For 150 clamping heads a year, this bar ties two cranks together so that two arms close at the same moment. It runs between 4.96 mm hardened pins whose centres are 163.6 mm apart, in a 3.4 mm gap between the cranks' planes, and an 8 mm shaft crosses that gap with its centre never nearer than 14.1 mm to the line between the pins. The worst load is 580 N of compression, when somebody leans on an open arm, and paint and solvent can reach it.

Compression on a long thin bar makes buckling the first check. The gap allows 3.4 mm, so I make the link 3 mm thick, which leaves 0.2 mm on each side. At 11 mm wide, the second moment in the thin direction is 11 x 3³ / 12 = 24.8 mm⁴, and over 163.6 mm the buckling load is about 1,760 N, three times the worst load.

The width also leaves 3 mm of metal round each 5 mm hole, and keeps the edge more than 4 mm clear of the crossing shaft. The pins press on the holes with 580 / (5 x 3) = 39 MPa.

304 suits the paint and solvent, and a laser cuts the shape, a plain bar with round ends. Both holes are reamed in one jig, since their distance decides whether the arms close together.

CAD program (build123d, mm):

```python
"""Link. Runs from an upward crank to a downward one, so that the arms close together."""

from math import hypot
from build123d import *

PIVOT_Y = 80
CRANK_DROP = 17
EYE_R = 5.5
LINK_PIN = 5
LINK_T = 3
LINK_LENGTH = 2 * hypot(PIVOT_Y, CRANK_DROP)
UP = (0, 0, 1)
BOTH = (-1, 1)
CUT = Mode.SUBTRACT
STANDING = (Align.CENTER, Align.CENTER, Align.MIN)


def facing(point, way, x=None):
    """A place whose z axis points the given way."""
    return Location(Plane(origin=point, z_dir=way, x_dir=x))


def bosses(points, way, d, length, mode=Mode.ADD):
    with Locations(*[facing(p, way) for p in points]):
        Cylinder(d / 2, length, align=STANDING, mode=mode)


def holes(points, way, d, depth):
    bosses(points, way, d, depth, CUT)


with BuildPart() as part:
    with BuildSketch():
        SlotCenterToCenter(LINK_LENGTH, 2 * EYE_R)
    extrude(amount=LINK_T)
    holes([(side * LINK_LENGTH / 2, 0, 0) for side in BOTH], UP, LINK_PIN, LINK_T)

result = part.part
```
